Three motor leads, each 3.6 mm thick, run side by side along the flat top of a drone's arm, which is at least 20 mm wide. A snap-on cover keeps them out of the propeller. Design the piece that the cover snaps onto.

The cover is 122 mm long and 14.4 mm wide inside, with its lower edges on the arm. Along each edge a barb stands 0.4 mm inward. Its tip is 0.7 mm above the arm, and it slopes back to the wall at 1.1 mm. The cover must stay sprung so that it doesn't rattle, yet peel off by hand when a motor is changed. The leads are laid in from above and carry no load here. The arm must not be drilled. Quantity: 1,200 a year.

The section is the same all along, so I saw 122 mm lengths from extruded PVC trunking. PVC insulates and gives a little at the snap. The flat underside, 13.9 mm wide, takes double-sided tape, which spares the arm any holes.

It is a shallow U. Inside it is 11.8 mm wide, for three leads that take 11.2 mm with 0.2 mm between them. The floor is 0.8 mm thick. The sides are only 2.2 mm high, so the leads drop in from above.

Outside, each side has a bead that is widest between 1.1 and 1.3 mm up, just above the cover's barb. Across the beads it measures 14.7 mm against 14.4 mm in the cover. Each cover wall is therefore held 0.15 mm outward and stays sprung. The beads slope above and below, so the cover snaps on and peels off.

CAD program (FreeCAD, mm):

```python
"""Channel tray. Taped to the arm; the leads are laid into it from above"""

import FreeCAD as App
import Part
from FreeCAD import Vector

CHANNEL_L = 122
CHANNEL_W = 16
CHANNEL_WALL = 0.8
BARB, BARB_Z, BARB_GRIP, TRAY_H, TRAY_INSIDE = 0.4, 0.7, 0.15, 2.2, 11.8  # the channel snaps over its tray and stays sprung, with 9 N a side


def flipped(points, sx=1, sy=1):
    return [(sx * x, sy * y) for x, y in points]


def both_sides(half):
    """A closed outline from its right half, given from the floor of the U, over the side, to the underside."""
    return half + flipped(half[::-1], sx=-1)


CHANNEL_IN = CHANNEL_W / 2 - CHANNEL_WALL
BEAD_OUT, BEAD_Z = CHANNEL_IN + BARB_GRIP, BARB_Z + BARB
TRAY_SECTION = both_sides([(TRAY_INSIDE / 2, CHANNEL_WALL), (TRAY_INSIDE / 2, TRAY_H), (BEAD_OUT - 0.5, TRAY_H), (BEAD_OUT, BEAD_Z + 0.2), (BEAD_OUT, BEAD_Z),
                           (BEAD_OUT - BARB, BEAD_Z - BARB), (BEAD_OUT - BARB, 0)])

points = [Vector(0, y, z) for y, z in TRAY_SECTION]
section = Part.Face(Part.makePolygon(points + points[:1]))
trunking = section.extrude(Vector(CHANNEL_L, 0, 0))

result = trunking
Part.show(result)
```
